Please design the wall between a generator's engine room and its discharge hood. All hot cooling air must go through the radiator and none back round it.

Take the deck as z = 0 and the centre line as y = 0. The roof's underside is at z 1,088. The side panels' inner faces are at y ±468, and their folded feet reach in to ±420 at deck and roof. Their front flanges, also in to ±420, lie against the wall's front face from z 5 to 1,083. The radiator's air window is 530 wide, from z 82 to 622, sealed by a foam frame 20 wide.

M6 bolts: deck at y ±370 and roof at y 0 and ±370, all 34 behind the wall's front face; side panels and hood at y ±442, z 90, 380, 670 and 960. A 63.5 exhaust pipe, with a glass fibre blanket 113.5 across that starts 2 behind the wall, passes at y 80, z 927. M8 bolts hold its stay at y 52 and 108, z 832, and a 12 kg silencer at y ±380, z 857 and 997, its weight 172 mm ahead. We need 1,200 a year.

One folded sheet has no seams for hot air to leak through. Sealant closes its four corners, and a longer blanket the ring round the exhaust pipe. I use 2 mm DC01, laser cut because the openings and bolt holes all come out in the same cut, then folded and powder coated.

The web is 930 wide and leaves 3 mm to each side panel, which the panel's front flange covers. Flanges 50 deep at top and bottom take the deck and roof bolts and stiffen the sheet. They stop at y ±418, and the web's corners are notched 4 mm, so that the wall drops in between the side panels' feet. Each notch leaves a slit of 2 × 47 mm beside the foot, about 4 cm² in all, which the front flanges don't reach. I therefore have the notches filled with neutral silicone, right out to the side panels, once these are on and before hood and roof cover the corners.

The air opening equals the radiator's 530 × 540 window, which leaves flat sheet all round for the foam frame. The exhaust hole is 80 mm, about 8 mm clear of the pipe. The blanket covers this ring from behind, but 2 mm off the sheet it would let hot air back through π × 80 × 2 mm, about 5 cm². I therefore ask the blanket's designer for 5 mm more length at this end, so that the wall squeezes it by 3 mm. The silencer's moment is 12 × 9.81 × 0.172 = 20 N·m. Shared by two pairs of bolts 140 apart, it pulls each upper bolt with about 72 N, which the plain sheet carries.

CAD program (OpenSCAD, mm):

```openscad
// Front wall, as seen from the hood: x runs toward the brief's minus y, y is the height above the deck,
// and z runs forward, with the wall's front face on z = 0.

$fn = 96;
eps = 0.1;

CLEAR_6 = 7;
CLEAR_8 = 9;
WIDTH = 940;  // of the enclosure
HALF = WIDTH / 2;
TANK_H = 635;
FRAME_H = 153;
DECK = TANK_H + FRAME_H;
SKIN = 2;
WALL_FOOT = 50;
HEIGHT = 1878;
EAVES = HEIGHT - SKIN;
WALL_H = EAVES - DECK;
CORE_HALF = 265;
CORE_Z = [870, 1410];
EXHAUST_D = 63.5;
EXHAUST_Y = 80;
SILENCER_Z = 1715;
SILENCER_L = 700;
SADDLE_H = 8;

OUTLET_D = 80;
LENGTH = 2 * (HALF - 5);
FLANGE_HALF = HALF - WALL_FOOT - 2;
BEND = 2 * SKIN;  // outer radius
FLANGE_BOLT_Z = SKIN - 36;
HANGER_BOLT_Y = SILENCER_Z - EXHAUST_D / 2 - SADDLE_H - 55 - DECK;

// A tall outline with rounded corners, set in from the outer faces.
module rounded(inset, r) {
    offset(r = r) offset(delta = -r)
        translate([inset, -2 * WALL_FOOT])
            square([WALL_H - 2 * inset, 2 * WALL_FOOT - inset]);
}

// The section of the sheet, with a flange at the foot and at the top.
module folded() {
    intersection() {
        difference() {
            rounded(0, BEND);
            rounded(SKIN, BEND - SKIN);
        }
        translate([-1, -WALL_FOOT]) square([WALL_H + 2, WALL_FOOT + 1]);
    }
}

// A hole through the face of the wall.
module hole(x, y, d) {
    translate([x, y, -SKIN - eps]) cylinder(d = d, h = SKIN + 2 * eps);
}

// A hole through a flange whose lower face is at y.
module flange_hole(x, y, d) {
    translate([x, y - eps, FLANGE_BOLT_Z])
        rotate([-90, 0, 0]) cylinder(d = d, h = SKIN + 2 * eps);
}

difference() {
    translate([-LENGTH / 2, 0, 0])
        rotate([90, 0, 90]) linear_extrude(LENGTH) folded();

    // the flanges stop short of the sides; sealant fills the web's notches once the side panels are on
    for (x = [-HALF, FLANGE_HALF], y = [-eps, WALL_H - BEND])
        translate([x, y, -WALL_FOOT - eps])
            cube([HALF - FLANGE_HALF, BEND + eps, WALL_FOOT + 2 * eps]);

    // core and exhaust openings
    translate([-CORE_HALF, CORE_Z[0] - DECK, -SKIN - eps])
        cube([2 * CORE_HALF, CORE_Z[1] - CORE_Z[0], SKIN + 2 * eps]);
    hole(-EXHAUST_Y, SILENCER_Z - DECK, OUTLET_D);

    // wall bolts
    for (x = [-370, 370]) flange_hole(x, 0, CLEAR_6);

    // roof bolts
    for (x = [-370, 0, 370]) flange_hole(x, WALL_H - SKIN, CLEAR_6);

    // hood bolts
    for (s = [-1, 1], y = [90, 380, 670, 960])
        hole(s * (HALF - 28), y, CLEAR_6);

    // silencer bolts
    for (s = [-1, 1], y = [-70, 70])
        hole(s * (SILENCER_L / 2 + 30), SILENCER_Z - DECK + y, CLEAR_8);

    // hanger bolts
    for (s = [-1, 1])
        hole(-EXHAUST_Y + s * 28, HANGER_BOLT_Y, CLEAR_8);
}
```
